A drone's hump has an oval window in front, and this cover closes it. It is the first thing a buyer sees, and must look like the gold metal of the motors.

Datum: the ground under the aircraft's middle, y to the tail, z up, mm.

- Recess: an upright oval centred at y -35.2, 21.7 wide and 32.3 long, exponent 2.6. A raised rim round it stands 0.9 above the hump.
- It rests on the hump's own surface, on a ledge round the open window, about 2 wide in front and 1.3 at the rear.
- Hump, as y: half width at its base, base z, top z: -51: 15.2, 55, 62.9; -42: 16.2, 57.5, 68.2; -32: 17.2, 59.5, 73.3; -20: 18.2, 60.5, 77. Sections are superellipses of exponent 2.9, 2.3, 2.4 and 2.9, narrowed toward the top by 5, 7, 12 and 21 %.
- Leads cross under the front of the window up to z 62.
- No marks on the visible face. 50,000 a year, outdoors.

Gold that looks like metal on a light cover means plating, and ABS is the plastic that plates well. So it is an ABS moulding with a thin gold-coloured flash.

The oval is 21.4 by 32 mm, which leaves 0.15 mm all round in the recess. The underside follows the hump with 0.03 mm for a film of glue, and the outer face lies 1.3 mm above the hump. That makes a shell of nearly even thickness that stands 0.4 mm proud of the rim, so the edge reads as a clean step.

The gate is the awkward point: the outer face must stay clean, and the edge fits closely in its recess. I put it on the end of a 1.4 mm peg under the front, at y -46.5, where the window is open. The peg hangs free and ends at z 62.7, above the leads, so its trimmed end touches nothing and nobody sees it.

The part in build123d (millimetres):

```python
"""Canopy."""

import functools
import math
from bisect import bisect
from build123d import *

DRAFT = 1                       # degrees on bosses and ribs
HUMP = [(-60, 13, 52, 56.6, 3, 0.05, 0.2), (-51, 15.2, 55, 62.9, 2.9, 0.05, 0.2), (-42, 16.2, 57.5, 68.2, 2.3, 0.07, 0.2), (-32, 17.2, 59.5, 73.3, 2.4, 0.12, 0.2),
        (-20, 18.2, 60.5, 77, 2.9, 0.21, 0.2), (-8, 19, 61, 78.8, 4, 0.29, 0.38), (5, 19.3, 61, 79.4, 5, 0.33, 0.6), (18, 19.2, 60.5, 78.7, 5.3, 0.33, 0.68),
        (30, 18.7, 59.5, 76.2, 5.2, 0.31, 0.66), (41, 17.5, 57.5, 71.5, 4.6, 0.27, 0.52), (50, 15.3, 55, 65, 3.6, 0.2, 0.27), (56, 12.2, 52.5, 58.8, 2.8, 0.12, 0.2), (58.5, 9.5, 51.5, 55.5, 2.4, 0.1, 0.2)]
SCALLOP = 0.5                   # how hollow the hump's flanks are
CANOPY_Y, CANOPY_SIZE, CANOPY_FULL = -35.2, (10.7, 16), 2.6     # middle, half width and half length, fullness of the oval
CANOPY_T = 1.3
GATE_PEG_Y, GATE_PEG_END, GATE_PEG_D = -46.5, 62.7, 1.4     # the canopy is gated on a peg that hangs free in the shell's window


def sin(a):
    return math.sin(math.radians(a))


def cos(a):
    return math.cos(math.radians(a))


def tan(a):
    return math.tan(math.radians(a))


def between(rows, s):
    """The row at s, counted in rows, on a smooth curve through all of them."""
    k = max(min(int(s), len(rows) - 2), 0)
    t, b, c = s - k, rows[k], rows[k + 1]
    a = rows[k - 1] if k else [2 * p - q for p, q in zip(b, c)]
    d = rows[k + 2] if k + 2 < len(rows) else [2 * q - p for p, q in zip(b, c)]
    return [q + t * ((r - p) + t * ((2 * p - 5 * q + 4 * r - u) + t * (3 * (q - r) + u - p))) / 2 for p, q, r, u in zip(a, b, c, d)]


def faired(rows, steps):
    """The rows with steps - 1 more between each two."""
    return [between(rows, k / steps) for k in range((len(rows) - 1) * steps + 1)]


def row_at(rows, first):
    """The row whose first value is the one given; the end rows hold beyond the ends."""
    fine = faired(rows, 20)
    k = min(max(bisect([r[0] for r in fine], first), 1), len(fine) - 1)
    t = min(max((first - fine[k - 1][0]) / (fine[k][0] - fine[k - 1][0]), 0), 1)
    return [p + (q - p) * t for p, q in zip(fine[k - 1], fine[k])]


def curve(points, closed=False):
    if len(points) == 2:
        return Edge.make_line(*points)
    return Edge.make_spline(points, periodic=closed, parameters=list(range(len(points) + closed)))


def section(points, corners=None):
    """A closed outline through the points: one smooth curve, or curves from corner to corner."""
    if not corners:
        return Wire([curve(points, True)])
    ring = [*points, *points]
    return Wire([curve(ring[a:b + 1]) for a, b in zip(corners, [*corners[1:], corners[0] + len(points)])])


def lofted(grid, corners=None, ruled=False):
    return Solid.make_loft([section(row, corners) for row in grid], ruled)


def inset(grid, by, closed=False):
    """The same net of points, moved square to its surface."""
    out = []
    for i, row in enumerate(grid):
        before, after, n = grid[max(i - 1, 0)], grid[min(i + 1, len(grid) - 1)], len(row)
        out.append([])
        for j, p in enumerate(row):
            a, b = (row[j - 1], row[(j + 1) % n]) if closed else (row[max(j - 1, 0)], row[min(j + 1, n - 1)])
            across = sum((v.normalized() for v in (p - a, b - p) if v.length > 1e-9), Vector())
            normal = across.cross(after[j] - before[j]).normalized()
            out[-1].append(p + normal * by)
    return out


def oval(a, b, full, z, y=0.0, count=32):
    radius = lambda t: (abs(cos(t)) ** full + abs(sin(t)) ** full) ** (-1 / full)
    return [Vector(a * radius(t) * cos(t), y + b * radius(t) * sin(t), z) for t in (360 * k / count - 90 for k in range(count))]


def post(x, y, z0, z1, d, draft=DRAFT):
    """A round boss or pin with draft: d across at z0, wider toward z1."""
    way = Plane((x, y, z0), z_dir=(0, 0, z1 - z0))
    return Solid.make_cone(d / 2, d / 2 + abs(z1 - z0) * tan(draft), abs(z1 - z0), way) if draft else Solid.make_cylinder(d / 2, abs(z1 - z0), way)


@functools.cache
def hump(wall=0.0):
    grid = []
    for y, half, base, top, full, lean, crease in faired(HUMP, 2):
        def point(t):
            v = sin(t) ** (2 / full)
            return Vector(half * (1 - lean * v) * max(cos(t), 0) ** (2 / full), y, base + (top - base) * v)
        start = math.degrees(math.asin(crease ** (full / 2)))
        crown = [point(start + (90 - start) * f) for f in (0, 0.1, 0.24, 0.42, 0.62, 0.8, 0.93)]
        foot = Vector(half, y, base)
        hollow = (foot + crown[0]) / 2 - Vector(SCALLOP * (crease - 0.2) / 0.45, 0, 0)
        right = [foot, hollow, *crown]
        grid.append([*right, Vector(0, y, top), *(Vector(-p.X, y, p.Z) for p in right[::-1])])
    grid = inset(grid, wall)
    grid[0], grid[-1] = ([Vector(p.X, y, p.Z) for p in row] for row, y in ((grid[0], HUMP[0][0] + wall), (grid[-1], HUMP[-1][0] - wall)))
    return lofted([[*row, row[-1] - Vector(0, 0, 4 + wall), row[0] - Vector(0, 0, 4 + wall)] for row in grid], [0, 2, 16, 18, 19, 20])


def canopy_prism(more, z0=55.0, lean=0.0):
    """The canopy's oval, so much larger all round, as a tall prism that widens by lean degrees."""
    a, b = CANOPY_SIZE
    return lofted([oval(a + m, b + m, CANOPY_FULL, z, CANOPY_Y) for m, z in ((more, z0), (more + 30 * tan(lean), z0 + 30))], ruled=True)


def gate_peg():
    return post(0, GATE_PEG_Y, GATE_PEG_END, row_at(HUMP, GATE_PEG_Y)[3] + CANOPY_T / 2, GATE_PEG_D)


with BuildPart() as canopy:
    add(canopy_prism(0))
    add(hump(-CANOPY_T), mode=Mode.INTERSECT)
    add(hump(-0.03), mode=Mode.SUBTRACT)
    split(bisect_by=Plane.XY.offset(58))
    add(gate_peg())

result = canopy.part
```
